Cover the frame, batteries and wheels of an indoor research vehicle, so that hands, spills and animal waste stay out. Measure from the floor under the middle of the drive axle. The drive tyres are 305 mm in diameter and reach from 220 to 304 mm out on each side. The caster swivels stand 238 mm out and 455 mm ahead; the casters sweep a 152 mm radius, their tyres reach 203 mm high and their stems 308. Four posts with M6 threads carry the cover: 90 mm out, 290.5 ahead and 358.4 high; and 130 out, 60.5 behind and 383.4 high. A 40 mm seat socket rises through it on the centreline, 115 ahead, to 388 high; a pin goes into its front at 376 high, and the pin's 14 mm head reaches 155 ahead and must come out forwards. A deck lies above at 402 mm, and the width limit is 700 mm. Five a year.

One large skin without seams keeps spills out best. At five a year it is vacuum formed from 5 mm ABS over a single mould and drawn to about 2.6 mm.

Forming shapes the rest. The sides have 3° of draft to leave the mould, the top edge is rounded to 16 mm so that the sheet does not tear thin, and a trimmed lip runs round the edge and stiffens it.

Mudguards are formed in, about 50 mm above the tyres, and the whole stays 630 mm wide. Over the casters the edge rises to about 300 mm, and the nose stays at 208 mm or more, so the 203 mm tyres can swing beneath.

The top has a sunken well at 361 mm over the front posts and a raised pad at 386 mm over the rear ones. The post holes are 8 mm for M6 screws: between the post rows, 351 mm apart, ABS grows about 0.5 mm more than steel over 20 °C. A 44 mm hole clears the socket. Alone, that would leave an open ring 2 mm wide in the floor of the well, through which spills would run down to the batteries. So a self-adhesive ring of closed-cell EPDM, of 38 mm bore, 60 mm outside and 6 mm thick, closes it. Once the cover is screwed on, the ring is pushed down over the socket and stuck to the skin round the hole: it grips the socket and ends 2 mm below the pin's head.

CAD program (CadQuery, mm):

```python
"""Shroud."""

import math
import cadquery as cq


def pairs(x, *ys):
    return [(side * x, y) for y in ys for side in (1, -1)]


TYRE_R = 152.5
AXLE_Z = TYRE_R
TUBE = 25
SEAT_Y = -115
TRAY = (326, 204, 192, 50, 2, 2)
TRAY_FRONT = SEAT_Y - TRAY[0] / 2
TRAY_REAR = SEAT_Y + TRAY[0] / 2
CROSS_YS = (TRAY_FRONT - TUBE / 2, TRAY_REAR + TUBE / 2)
SOCKET_D = 40
SHROUD_WALL = 2.6  # vacuum formed in one with its nose, with a trimmed lip all round
PLAN_Z, SHROUD_DRAFT, SHROUD_EDGE_R = 304, 3, 16
SHROUD_PLAN = [(0, -424, 700), (160, -412, 45), (208, -529, 26), (308, -529, 34), (308, -392, 120), (266, -305, 120), (266, 180, 130)]
NOSE_LEAN = [(170, 0), (240, 0), (310, 3), (380, 22)]  # height, and how far the nose leans back there
SHROUD_TOP, TAIL_TOP, CROWN_Y = 375, 352, -170
SKIRT_LINE = [(260, 255, 0), (100, 255, 20), (-150, 189, 20), (-241, 189, 8), (-293, 296, 70), (-420, 305, 300), (-600, 305, 0)]  # y, z of the lip's top
NOSE_R, NOSE_BOTTOM, NOSE_BLEND, LIP_R = 188, 211, 20, 3
SHROUD_TRIM = [(0, -433, 700), (157, -418, 42), (205, -533, 30), (312, -533, 38), (312, -391, 124), (275, -305, 116), (277, -209, 16), (315, -207, 6), (294, 184, 24), (130, 190, 200)]
FENDER_R, FENDER_X, FENDER_SKIRT, FENDER_EDGE_R, FENDER_YAW, FENDER_BLEND = 206, 293, 24, 11, 3, 8
WELL_PLAN = [(62, -480, 0), (62, -370, 60), (140, -290, 50), (140, -50, 30)]
WELL_Z, WELL_SLOPE, WELL_R = 361, 35, 8
HUMP, HUMP_Y, HUMP_TOP, HUMP_DRAFT, HUMP_R, HUMP_FOOT_R = (340, 140, 36), 50, 386, 12, 10, 3  # width, length, corner radius
FRONT_POSTS, REAR_POSTS = pairs(90, CROSS_YS[0]), pairs(130, CROSS_YS[1])


def outline(sketch, corners, grow=0):
    """Draws a wire with corners (x, y, radius), listed anticlockwise; grow moves all sides outward, or each by its own amount."""
    count = len(corners)
    grow = grow if isinstance(grow, list) else [grow] * count
    points = [cq.Vector(c[0], c[1], 0) for c in corners]
    ways = [(points[(k + 1) % count] - points[k]).normalized() for k in range(count)]
    bends = []
    for k, corner in enumerate(corners):
        before, after = ways[k - 1], ways[k]
        sine = before.cross(after).z
        tip = points[k] + (before * grow[k] - after * grow[k - 1]) * (1 / sine)
        radius = corner[2] + math.copysign(1, sine) * (grow[k - 1] + grow[k]) / 2 if len(corner) > 2 and corner[2] else 0
        half = abs(math.atan2(sine, before.dot(after))) / 2
        reach, inward = radius * math.tan(half), (after - before).normalized()
        bends.append((tip - before * reach, tip + inward * (radius / math.cos(half) - radius), tip + after * reach))
    sketch = sketch.moveTo(bends[0][0].x, bends[0][0].y)
    for k, (start, middle, end) in enumerate(bends):
        if (end - start).Length > 1e-6:
            sketch = sketch.threePointArc((middle.x, middle.y), (end.x, end.y))
        following = bends[(k + 1) % count][0]
        if (following - end).Length > 1e-6:
            sketch = sketch.lineTo(following.x, following.y)
    return sketch.close()


def both_sides(half):
    """The corners of a symmetric outline, from those on its +x side."""
    return half + [(-c[0], *c[1:]) for c in reversed(half) if c[0]]


def new_edges(combined, *parts):
    """The edges of combined that lie on no edge of the parts it was made from."""
    old = cq.Compound.makeCompound([e for part in parts for e in part.edges().vals()])

    def is_new(edge):
        spots = [cq.Vertex.makeVertex(*p.toTuple()) for p in edge.positions([0.3, 0.6])]
        return all(spot.distance(old) > 1e-3 for spot in spots)

    return combined.edges().filter(is_new)


def fender(inset):
    """The left mudguard as a solid drum, with the run-off that leaves its lip."""
    lip = FENDER_R - FENDER_SKIRT
    section = [(130, 0), (360, 0), (360, lip), (FENDER_X + 6, lip, LIP_R), (FENDER_X, FENDER_R - 2, FENDER_EDGE_R), (130, FENDER_R + 4)]
    sketch = cq.Workplane("XY", origin=(0, 0, AXLE_Z)).transformed(rotate=(26, 0, 0))
    drum = outline(sketch, section, [0, 0, -inset, -inset, -inset, 0]).revolve(146, (0, 0, 0), (1, 0, 0))
    return drum.rotate((FENDER_X, 0, 0), (FENDER_X, 0, 1), FENDER_YAW)


def shroud_form(inset):
    """The shroud as a solid lump on its run-off, inset from the outer skin."""
    plan, draft = both_sides(SHROUD_PLAN), math.tan(math.radians(SHROUD_DRAFT))
    sections = []
    for z, lean in NOSE_LEAN:
        grow = [(PLAN_Z - z) * draft - inset] * len(plan)
        grow[0] = grow[-1] = grow[0] - lean * (1 + inset / 200)
        sections.append(outline(cq.Workplane("XY", origin=(0, 0, z)), plan, grow).val())
    form = cq.Workplane(obj=cq.Solid.makeLoft(sections))
    above = (
        cq.Workplane("YZ", origin=(-400, 0, 0))
        .moveTo(-600, SHROUD_TOP - inset)
        .lineTo(CROWN_Y, SHROUD_TOP - inset)
        .tangentArcPoint((220, TAIL_TOP - inset), relative=False)
        .lineTo(220, 420)
        .lineTo(-600, 420)
        .close()
        .extrude(800)
    )
    form = form.cut(above)
    # the rim of the top, without the line where the crown begins
    form = (
        form.faces()
        .filter(lambda f: f.normalAt().z > 0.9)
        .edges()
        .filter(lambda e: abs(e.Center().y - CROWN_Y) > 1)
        .fillet(SHROUD_EDGE_R - inset)
    )

    well = outline(
        cq.Workplane("XY", origin=(0, 0, WELL_Z - inset)),
        both_sides(WELL_PLAN),
        inset * math.tan(math.radians(45 - WELL_SLOPE / 2)),
    ).extrude(22, taper=-WELL_SLOPE)
    well = well.edges("<Z").filter(lambda e: e.Center().y > WELL_PLAN[0][1] + 10).fillet(WELL_R + inset)
    before = form
    form = new_edges(before.cut(well), before, well).fillet(WELL_R - inset)

    width, length, corner_r = HUMP
    shrink = inset * math.tan(math.radians(45 - HUMP_DRAFT / 2))
    hump = outline(
        cq.Workplane("XY", origin=(0, HUMP_Y, HUMP_TOP - inset)),
        both_sides([(width / 2, -length / 2, corner_r), (width / 2, length / 2, corner_r)]),
        -shrink,
    ).extrude(-40, taper=-HUMP_DRAFT)
    hump = hump.edges(">Z").fillet(HUMP_R - inset)
    before = form
    form = new_edges(before.union(hump), before, hump).fillet(HUMP_FOOT_R + inset)

    guards = fender(inset).mirror("YZ", union=True)
    before = form
    roots = new_edges(before.union(guards), before, guards)
    form = roots.filter(
        lambda e: math.hypot(e.positionAt(0.5).y, e.positionAt(0.5).z - AXLE_Z) > FENDER_R - 15
    ).fillet(FENDER_BLEND + inset)

    run_off = outline(
        cq.Workplane("YZ", origin=(-335, 0, 0)),
        [(-600, 150), (260, 150), *SKIRT_LINE],
        [0, 0] + [-inset] * (len(SKIRT_LINE) - 1) + [0],
    ).extrude(670)
    nose = cq.Workplane("XZ", origin=(0, -370, NOSE_BOTTOM + NOSE_R)).circle(NOSE_R + inset).extrude(260)
    run_off = run_off.cut(nose)

    def beside_nose(edge):
        middle = edge.positionAt(0.5)
        return 100 < abs(middle.x) < 200 and middle.y < -371 and middle.z > 290

    run_off = run_off.edges().filter(beside_nose).fillet(NOSE_BLEND - inset)
    before = form
    feet = new_edges(before.union(run_off), before, run_off)
    return feet.filter(
        lambda e: e.positionAt(0.5).z > 185 and abs(e.positionAt(0.5).x) < 334
    ).fillet(LIP_R + inset)


trim = outline(cq.Workplane("XY", origin=(0, 0, 170)), both_sides(SHROUD_TRIM)).extrude(250)
shroud = shroud_form(0).intersect(trim).cut(shroud_form(SHROUD_WALL))

result = (
    shroud.copyWorkplane(cq.Workplane("XY", origin=(0, 0, WELL_Z)))
    .pushPoints(FRONT_POSTS)
    .hole(8, 4)
    .copyWorkplane(cq.Workplane("XY", origin=(0, 0, HUMP_TOP)))
    .pushPoints(REAR_POSTS)
    .hole(8, 4)
    .copyWorkplane(cq.Workplane("XY", origin=(0, 0, WELL_Z)))
    .pushPoints([(0, SEAT_Y)])
    .hole(SOCKET_D + 4, 4)  # an EPDM ring, 38 x 60 x 6, is stuck on top and seals the socket
)
```
